A holding brake's armature hangs on a spring that must do two jobs. It carries 4.4 Nm from armature to hub without play, and it draws the armature off its magnet when the coil is on.

Six 3 mm rivets on a 46 mm circle, 60 degrees apart, go alternately to armature and hub; their heads are 5.3 mm across. With the brake open, the two sets of rivets stand 0.12 mm out of plane. With it closed, they stand 0.32 mm out. The coil may leave 10 N of pull on the open armature and 80 N on the closed one, and the spring must beat both clearly. A 36 mm stop on the hub passes through the middle, and the hub's flange behind is 56 mm across. The brake cycles at up to 120 °C. Quantity: 20,000 yearly.

Six rivets on one circle make a plain ring into six short leaves, each fixed at both ends. Nothing slides, so there is no play, and in its own plane the ring is stiff enough for the torque.

The ring is 37 mm inside, clear of the hub's stop, and 55 mm outside, within the flange. That makes each leaf 9 mm wide and about 18.8 mm long between rivet heads. At 0.6 mm thickness a leaf has 12EI/L³ = 60 N/mm, and six have about 360 N/mm. The spring then draws with 43 N open and 116 to 130 N closed, since the leaves also stretch, against 10 and 80 N. Tests should confirm both.

Bending stress when closed is 3 x 206,000 x 0.6 x 0.32 / 18.8² = 340 MPa, modest for hardened spring steel.

It is stamped flat from hardened strip, with six 3.1 mm holes, and blackened. The hub's stop sets the preload, so no forming is needed.

The model, in FreeCAD:

```python
"""Brake spring. Flat when free. The closed armature's rivets pull it out of its plane by preload and gap, 0.32 mm in all."""

import FreeCAD as App
import Part
from FreeCAD import Vector
import math

BRAKE_SPRING = (37, 55, 0.6)
RIVET_PCD = 46
RIVET_HOLE = 3.1


def ring(bore, outside, length):
    return Part.makeCylinder(outside / 2, length).cut(Part.makeCylinder(bore / 2, length))


spring = ring(*BRAKE_SPRING)
thickness = BRAKE_SPRING[2]
for i in range(6):
    angle = math.radians(60 * i)
    position = Vector(RIVET_PCD / 2 * math.cos(angle), RIVET_PCD / 2 * math.sin(angle), -1)
    spring = spring.cut(Part.makeCylinder(RIVET_HOLE / 2, thickness + 2, position))

result = spring
Part.show(result)
```
